- Middle stages of a three-stage spur reduction, about 35 to 1, in a small robot vacuum's drive. One design must serve in both places.
- Input: motor pinion, 15 teeth, module 0.5. Output: a spindle wheel of the same module, 2.5 mm wide.
- Shafts in one line, 16 mm apart; each cluster runs free on a fixed 2 mm steel pin.
- Datum: the gear's underside. A 4 mm seat lies 0.1 mm below it; the next wheel starts 2.9 mm higher; a stop stands at 5.9 mm.
- Stall torque at the spindle: 59 mN m.
- First cluster: about 1,800 rpm. Greased, enclosed, and must not be noisy.
- 400,000 a year.

Three equal steps to about 35 mean 3.27 each. At module 0.5, shafts 16 mm apart share 64 teeth, and 49 with 15 gives exactly that step. The same moulding then works as first and second cluster.

- Acetal runs quietly and needs little grease on a steel pin. The bore is 2.2 mm.
- The large wheel is 2.5 mm wide. The pinion above it ends at 5.7 mm, so it covers the next wheel's full width and leaves 0.2 mm under the stop.
- At stall the last mesh carries 59 / 12.25 = 4.8 N. At the tip of a pinion tooth, 1.1 mm above a root 0.7 mm thick, that gives 6 x 4.8 x 1.1 / (2.5 x 0.7²) = 26 MPa, which acetal withstands.
- A recess 1 mm deep in the underside thins the web between rim and hub, which helps the rim to stay round as it cools.
- Three gates stand in a ring on the hub's underside, outside the seat, where their scars touch nothing.

The part in build123d (millimetres):

```python
"""Cluster gear."""

import math
from build123d import *

DRAFT = 1
RUN = 0.2
LEAD = 0.3  # chamfer at the mouth of a bore
SHAFT_D = 2
MODULE, BACKLASH, PRESSURE = 0.5, 0.1, math.radians(20)
PINION_TEETH, WHEEL_TEETH, GEAR_W, GEAR_STEP = 15, 49, 2.5, 2.9


def polar(r, angle):
    return r * math.cos(math.radians(angle)), r * math.sin(math.radians(angle))


def at_height(shapes, z):
    return shapes.filter_by_position(Axis.Z, z - 0.01, z + 0.01)


def prism(face, z0, z1, draft=DRAFT, mode=Mode.ADD, corner=0):
    """Extrudes a face from z0 to z1, at each current location; it narrows toward z1 by the draft, and corner rounds its edge there."""
    solid = Solid.extrude(Pos(0, 0, z0) * face, (0, 0, z1 - z0))
    if draft:
        solid = solid.draft([f for f in solid.faces() if abs(f.normal_at().Z) < 0.5], Plane((0, 0, z0), z_dir=(0, 0, z1 - z0)), draft)
    add(solid.fillet(corner, at_height(solid.edges(), z1)) if corner else solid, mode=mode)


def bore(d, mouth, end, lead=LEAD, draft=0):
    """A hole for a shaft, with a lead-in; it narrows toward its end by the draft."""
    way = math.copysign(1, end - mouth)
    turned((0, mouth), (d / 2 + lead, mouth), (d / 2, mouth + lead * way), (d / 2 - lean(abs(end - mouth) - lead, draft), end), (0, end), mode=Mode.SUBTRACT)


def turned(*points, mode=Mode.ADD):
    """Revolves a profile of (radius, z) or (radius, z, fillet) about z, at each current location."""
    with BuildSketch(Plane.XZ, mode=Mode.PRIVATE) as profile:
        Polygon(*[p[:2] for p in points], align=None)
        for r, z, corner in (p for p in points if len(p) == 3):
            fillet(profile.vertices().sort_by_distance((r, z, 0))[0], corner)
    add(Solid.revolve(profile.sketch.face(), 360, Axis.Z), mode=mode)


def lean(height, draft=DRAFT):
    return height * math.tan(math.radians(draft))


def gear_outline(teeth, module=MODULE, cone=0):
    """Involute teeth, one on +x. With a pitch cone's angle: the section of a bevel gear in the plane of its pitch circle."""
    pitch = module * teeth / 2 / math.cos(cone)
    base, root, tip = pitch * math.cos(PRESSURE), pitch - 1.25 * module, pitch + module
    involute = lambda angle: math.tan(angle) - angle

    def point(r, side, tooth):
        half = (math.pi * module - BACKLASH) / 4 / pitch + involute(PRESSURE) - involute(math.acos(min(base / r, 1)))
        if cone:
            slant = module * teeth / 2 / math.sin(cone)
            r = slant * math.cos(cone) * math.tan(cone + math.atan((r - pitch) / slant))
        return polar(r, 360 * tooth / teeth + side * math.degrees(half) / math.cos(cone))

    start, edges = max(base, root), []
    for k in range(teeth):
        for side in (-1, 1):
            edges.append(Edge.make_three_point_arc(*[point(r, side, k) for r in (start, 0.6 * start + 0.4 * tip, tip)]))
            if start > root:
                edges.append(Edge.make_line(point(root, side, k), point(start, side, k)))
        edges += [Edge.make_line(point(tip, -1, k), point(tip, 1, k)), Edge.make_line(point(root, 1, k), point(root, -1, k + 1))]
    face = Face(Wire(edges))
    return face if face.normal_at().Z > 0 else -face


def spur_wheel(teeth, z):
    """A wheel with a thinner web between rim and hub."""
    prism(gear_outline(teeth), z, z + GEAR_W, 0)
    rim = MODULE * (teeth / 2 - 4)
    turned((3.2, z), (rim, z), (rim - 0.2, z + 1), (3.4, z + 1), mode=Mode.SUBTRACT)


with BuildPart() as gear:
    spur_wheel(WHEEL_TEETH, 0)
    prism(gear_outline(PINION_TEETH), GEAR_W, GEAR_STEP + GEAR_W + 0.3, 0)
    bore(SHAFT_D + RUN, 0, GEAR_STEP + GEAR_W + 0.3)

result = gear.part
```
